One plate carries a robot's electronics above its batteries; 300 a year. Datum: plate centre, x forward, mm.

- Rests on ribs, flat from x ±124.5 to ±148.5; M4 threads at (±137, ±135).
- Battery straps' feet, 48 wide, stand on the ribs at y ±78.5 from x ±109.5 outward, 6 high with screws.
- Two motor drivers, which need cooling, at (-66, ±74): holes ±25, ±66.
- Hole pairs along x: (88, 126) ±32; (13, 126) ±26; (75, 94) ±26; (75, 62) ±24; (91, 26) ±48; (64, -7) ±25.
- Hole pairs along y: (10, 33) ±28; (119, -18) ±25.
- Cable posts, M4 with 6 mm studs: (-123, ±114).
- Board at (35, -85): six pressed standoffs, 4.2 mm, at x ±45, y 0 and ±50.
- Units have 3 mm feet and M4 × 8 screws. Nothing may poke out below, towards the batteries. Units total 1.4 kg.

The load is small, so heat and threads decide this part. I use 5052 aluminium, which spreads the drivers' heat and weighs a third of steel, laser-cut as one flat plate.

It is 6 mm thick. An M4 × 8 screw through a 3 mm foot reaches 5 mm into it, which is enough thread and still ends inside the plate. So every unit screws straight into the tray from above. There are no nuts to hold underneath, and no screw tips over the batteries. The 6 mm studs of the cable posts end flush.

The plate is 296 mm square, which reaches across both ribs. Four notches, 54 mm wide and 40.5 mm deep, clear the straps' feet by 3 mm a side. The tray can then be lifted out while the batteries stay strapped down. The four mounting holes are 4.8 mm, to allow for welding errors between the ribs. The standoffs press into 4.2 mm holes.

CAD program (CadQuery, mm):

```python
"""Tray. x counts from the robot's origin, so the plate's centre, the brief's datum, lies at x = 65 (BAY_X); the underside is z = 0."""

import cadquery as cq

BAY_X = 65
RIB_X = 115.5
RIB_SCREW_X = 137
PACK_Y = 78.5
STRAP_W = 48
STRAP_X = RIB_X - 4
TRAY, TRAY_T, TRAY_SCREW_Y, BAY_HOLE = 296, 6, 135, 4.8  # ISO 273 coarse for M4
DRIVER_AT = [(-1, 74), (-1, -74)]
DRIVER_FEET = [(x, y) for x in (-25, 25) for y in (-66, 66)]
FUSE_AT = (153, 126)
FUSE_FEET = [(-32, 0), (32, 0)]
CONTROL_FUSE_AT = (78, 126)
CONTROL_FUSE_FEET = [(-26, 0), (26, 0)]
CONTACTOR_AT = (75, 33)
CONTACTOR_FEET = [(0, -28), (0, 28)]
BUS_AT = (156, 26)
BUS_FEET = [(-48, 0), (48, 0)]
DIODE_AT = (140, 62)
DIODE_FEET = [(-24, 0), (24, 0)]
CHARGE_FUSE_AT = (140, 94)
INLET_AT = (129, -7)
INLET_FEET = [(-25, 0), (25, 0)]
RADIO_AT = (184, -18)
RADIO_FEET = [(0, -25), (0, 25)]
TRAY_UNITS = [*[(at, DRIVER_FEET) for at in DRIVER_AT], (FUSE_AT, FUSE_FEET), (CONTROL_FUSE_AT, CONTROL_FUSE_FEET), (CONTACTOR_AT, CONTACTOR_FEET),
              (BUS_AT, BUS_FEET), (DIODE_AT, DIODE_FEET), (CHARGE_FUSE_AT, CONTROL_FUSE_FEET), (INLET_AT, INLET_FEET), (RADIO_AT, RADIO_FEET)]
UNIT_SCREWS = [(x + u, y + v) for (x, y), feet in TRAY_UNITS for u, v in feet]
BOARD_AT = (100, -85)
STANDOFF_D = 4.2
BOARD_HOLES = [(x, y) for x in (-45, 45) for y in (-50, 0, 50)]
BAR_X = -58
BAR_Y = 114
BAR_POSTS = [(BAR_X, BAR_Y), (BAR_X, -BAR_Y)]
TRAY_SCREWS = [(BAY_X + u * RIB_SCREW_X, v * TRAY_SCREW_Y) for u in (-1, 1) for v in (-1, 1)]
STANDOFFS = [(BOARD_AT[0] + x, BOARD_AT[1] + y) for x, y in BOARD_HOLES]

plate = cq.Workplane("XY").center(BAY_X, 0).rect(TRAY, TRAY).extrude(TRAY_T).edges("|Z").fillet(6)
notches = (
    cq.Workplane("XY")
    .center(BAY_X, 0)
    .rarray(TRAY, 2 * PACK_Y, 2, 2)
    .rect(TRAY - 2 * (STRAP_X - 4), STRAP_W + 6)
    .extrude(TRAY_T)
    .edges("|Z")
    .fillet(3)
)

result = (
    plate.cut(notches)  # clear the straps' feet
    .faces(">Z")
    .workplane(origin=(0, 0, 0))
    .pushPoints(TRAY_SCREWS)
    .hole(BAY_HOLE)
    .pushPoints(STANDOFFS)
    .hole(STANDOFF_D)
    .pushPoints(UNIT_SCREWS + BAR_POSTS)
    .hole(4)  # M4
)
```
